Join a drone's leg to its skid. Both are aluminium tubes of 20 mm outside diameter, at right angles; the datum is where their axes cross.

The skid runs straight through. It has a 3.2 mm cross hole at the datum, square to both tubes, for an M3 bolt that keeps it from sliding or turning. The leg comes from above and ends 12 mm short of the datum. A foam sleeve 36 mm across starts on the skid 29 mm from the leg's axis and stands on the ground, so the joint must stay inside its radius on the underside.

On a hard landing the ground pushes with 183 N at 27 degrees to the leg, sideways to the skid. Both tubes must come out again for repair. It lives in wet fields. Eighty a year.

One screw pair should grip both tubes. A 2 mm slit runs through the upper half of the joint and opens the skid's bore and the leg's bore together. Two M4 screws, 18.5 mm to either side of the leg, then close both at once.

The shape has crossed bores and a slit, so I sinter it in PA12, lying on its side. Both bores are 20.1 mm. The skid is held over 52 mm, which ends 3 mm before the foam, and the leg over 34 mm. At 28 mm across, the joint stays 4 mm inside the foam's radius.

The landing force goes mostly along the leg, whose end stands on a floor 1.95 mm thick with the skid right beneath it. The sideways part, 183 x sin 27° = 83 N, bears on the wall of the leg's socket. A 14 mm thick web stiffens the corner against tipping along the skid. Small bosses give the M3 bolt flat seats 30 mm apart.

The model, in CadQuery:

```python
"""T clamp."""

import cadquery as cq

CLEAR = {3: 3.4, 4: 4.5, 5: 5.3, 6: 6.4}  # clearance holes for metric screws
LEAD_IN = 0.5
LEG_PAD = 15
CLAMP_D = 28
CLAMP_BORE = 20.1
EAR = 18.5
EAR_HALF = 7
SLIT = 2
TEE_HALF = 26
TEE_H = 46
TEE_FLOOR = 12

run = cq.Workplane("YZ").workplane(offset=-TEE_HALF)
across = cq.Workplane("XZ").workplane(offset=-EAR_HALF)
leg = cq.Workplane("XZ").workplane(offset=-LEG_PAD)

ears = (
    across.polyline(
        [
            (TEE_HALF, 0),
            (TEE_HALF, EAR + 5),
            (10, TEE_H - 2),
            (-10, TEE_H - 2),
            (-TEE_HALF, EAR + 5),
            (-TEE_HALF, 0),
        ]
    )
    .close()
    .extrude(2 * EAR_HALF)
    .edges("|Y")
    .edges(">>Z[-2]")
    .fillet(6)
)

result = (
    run.circle(CLAMP_D / 2)
    .extrude(2 * TEE_HALF)
    .union(cq.Workplane("XY").circle((CLAMP_D - 0.4) / 2).extrude(TEE_H))
    .union(ears)
    .union(leg.circle(9 / 2).extrude(2 * LEG_PAD))
    .cut(leg.circle(CLEAR[3] / 2).extrude(2 * LEG_PAD))
    .cut(run.circle(CLAMP_BORE / 2).extrude(2 * TEE_HALF))
    .cut(
        cq.Workplane("XY")
        .workplane(offset=TEE_FLOOR)
        .circle(CLAMP_BORE / 2)
        .extrude(TEE_H - TEE_FLOOR)
    )
    .faces("<X or >X or >Z")
    .edges(cq.selectors.RadiusNthSelector(0))
    .chamfer(LEAD_IN)
    .cut(cq.Workplane("XY").box(2 * TEE_HALF, SLIT, TEE_H, centered=(True, True, False)))
    .cut(
        across.pushPoints([(-EAR, EAR), (EAR, EAR)])
        .circle(CLEAR[4] / 2)
        .extrude(2 * EAR_HALF)
    )
)
```
